Here is the upper housing of a robot vacuum's fan, 200,000 a year. Datum: fan axis, z 0 on the base plate's top. The impeller is 50 mm across, has its blade tips at z 11.5 and delivers 2 l/s at 200 Pa. The plate has a locating lip 2 mm high; its outer face follows arcs of radius 29.8, 33.8 and 37.8 about (-2, -2), (2, -2) and (2, 2), from +y by -x and -y to +x. The outlet faces +y, 60 mm wide at y 89. Screws of 2.6 x 8 mm go down through the plate at (-27.5, -28), (34, -27.5), (39.5, 58) and (-25, 64). Air enters from above, out of a dust bin whose round bead, 40 mm across, ends at z 16.2. A foam ring, 34 to 46 mm across and 3 mm thick, goes between and wants 0.8 mm of squeeze. The shell above is at z 15.4, with a 50 mm opening. With the bin out, a 12 mm test finger must not reach the blades.

Foam and bead settle the height: 16.2 - 3 + 0.8 = 14 mm. With a roof of 1.5 mm, the inside is at 12.5 mm and clears the blades by 1 mm.

The wall follows the plate's lip with 0.2 mm to spare, so the two centre each other. Its radius grows from 30 to 38 mm round the wheel, which gives the air more room as more of it joins, and it then runs straight to the outlet.

The inlet is 32 mm wide, inside the foam. Eleven curved spokes, 1.2 mm wide, cross it to a disc 10 mm across in the middle. The test finger sets their number: its tip tapers to about 4 mm, while the blades stand 2.5 mm below the guard's face and begin 15 mm from the axis, just inside the inlet's edge. Seven spokes would leave gaps of 6.7 mm, and the tip would go some 4 mm into them and reach the blades. With eleven, the gaps are up to 3.9 mm wide and stop the tip after 1.6 mm, 0.9 mm short of the blades. Some 530 mm² remains open, so the air passes at a little under 4 m/s. A low rim round the foam shows the worker where to stick it.

It is one ABS moulding that needs no slides. Thin ears lie on those of the plate and share its screws.

The part in CadQuery (millimetres):

```python
"""Scroll cover, about the fan's axis. Heights count from the floor: the base plate's top, z 0 in the brief, is at 27.5 here."""

import math
import cadquery as cq

THIN = 1.5
RIB = 1.2
THIN_R = THIN / 2
DRAFT, SHUT_DRAFT = 1.0, 4.0
BIG_HOLE = 3.1


def polar(radius, angle, about=(0, 0)):
    return about[0] + radius * math.cos(math.radians(angle)), about[1] + radius * math.sin(math.radians(angle))


FAN_Z = 26
SCROLL_TOP = 41.5
SCROLL_R, SCROLL_STEP, MOUTH_W, MOUTH_Y = 30, 4, 60, 89
FAN_SCREWS = [(-27.5, -28), (34, -27.5), (39.5, 58), (-25, 64)]
INLET_D = 32
GUARD_SPOKES = 11  # gaps of 3.9 stop the test finger's tip above the blades
SEAL_D = (34, 46)


def lean(height, angle=DRAFT):
    return abs(height) * math.tan(math.radians(angle))


def scroll(grow):
    """The spiral of three quarter arcs, and the outlet that runs from it to the rear."""
    half, mouth = SCROLL_STEP / 2, MOUTH_W / 2 + grow
    centres, radius = [(-half, -half), (half, -half), (half, half)], SCROLL_R + grow
    tongue, across, along = 90 + 2.6 * grow, mouth - half, MOUTH_Y + grow - half
    tangent = math.degrees(math.atan2(along, across) - math.acos((radius + 2 * SCROLL_STEP) / math.hypot(across, along)))
    first = polar(radius, tongue, centres[0])
    wire = (
        cq.Workplane("XY")
        .moveTo(*first)
        .threePointArc(polar(radius, (tongue + 180) / 2, centres[0]), polar(radius, 180, centres[0]))
        .threePointArc(polar(radius + SCROLL_STEP, 225, centres[1]), polar(radius + SCROLL_STEP, 270, centres[1]))
        .threePointArc(
            polar(radius + 2 * SCROLL_STEP, 315 + tangent / 2, centres[2]),
            polar(radius + 2 * SCROLL_STEP, tangent, centres[2]),
        )
        .lineTo(mouth, MOUTH_Y + grow)
        .lineTo(-mouth - 0.6 * grow, MOUTH_Y + grow)
        .close()
        .val()
    )
    face = cq.Face.makeFromWires(wire)
    corner = cq.Workplane(obj=face).vertices(cq.selectors.NearestToPointSelector((*first, 0))).vals()
    return face.fillet2D(THIN_R + THIN - grow, corner).outerWire()  # the tongue


def scroll_prism(grow, z0, z1, radius):
    """The scroll at z0, narrowing toward z1, with its top edges rounded except at the mouth."""
    ends = [
        scroll(grow).moved(cq.Location((0, 0, z0))),
        scroll(grow - lean(z1 - z0)).moved(cq.Location((0, 0, z1))),
    ]
    solid = cq.Workplane(obj=cq.Solid.makeLoft(ends, True))
    return solid.faces(">Z").edges("not >Y").fillet(radius)


foot, roof = FAN_Z + THIN, SCROLL_TOP - THIN


def under_scroll():
    room = scroll_prism(0, foot, roof, THIN_R)
    mouth = (
        cq.Workplane("XY", origin=(0, MOUTH_Y + 3.35, foot))
        .rect(MOUTH_W - 1.2, 9.3)
        .extrude(roof - foot, taper=SHUT_DRAFT)
    )
    return room.union(mouth)


cover = scroll_prism(THIN, foot, SCROLL_TOP, THIN_R + THIN)

# fan ears
ear = (
    cq.Workplane("XY", origin=(1.7, 0, foot))
    .rect(10.6, 7.2)
    .extrude(RIB)
    .edges("|Z")
    .fillet(3.4)
)
for x, y in FAN_SCREWS:
    toward = math.degrees(math.atan2(-y, -x)) if y < 0 else 180 * (x > 0)
    cover = cover.union(ear.rotate((0, 0, 0), (0, 0, 1), toward).translate((x, y, 0)))

cover = cover.cut(under_scroll())
cover = cover.cut(
    cq.Workplane("XY", origin=(0, 0, foot)).pushPoints(FAN_SCREWS).circle(BIG_HOLE / 2).extrude(RIB)
)

# seal rim
rim = (
    cq.Workplane("XZ")
    .polyline([
        (SEAL_D[1] / 2 + 0.3, roof + 1),
        (SEAL_D[1] / 2 + 1.5, roof + 1),
        (SEAL_D[1] / 2 + 1.4, SCROLL_TOP + 0.8),
        (SEAL_D[1] / 2 + 0.4, SCROLL_TOP + 0.8),
    ])
    .close()
    .revolve(360, (0, 0, 0), (0, 1, 0))
)
cover = cover.union(rim)

# inlet behind a guard of curved spokes
inlet = cq.Workplane("XY", origin=(0, 0, roof)).circle(INLET_D / 2).circle(5).extrude(THIN)
spoke = (
    cq.Workplane("XY", origin=(0, 0, roof))
    .moveTo(2.5, 0)
    .threePointArc(polar(10.5, 32), polar(17, 65))
    .offset2D(RIB / 2)
    .extrude(THIN)
)
for i in range(GUARD_SPOKES):
    inlet = inlet.cut(spoke.rotate((0, 0, 0), (0, 0, 1), i * 360 / GUARD_SPOKES))
cover = cover.cut(inlet)

result = cover
```
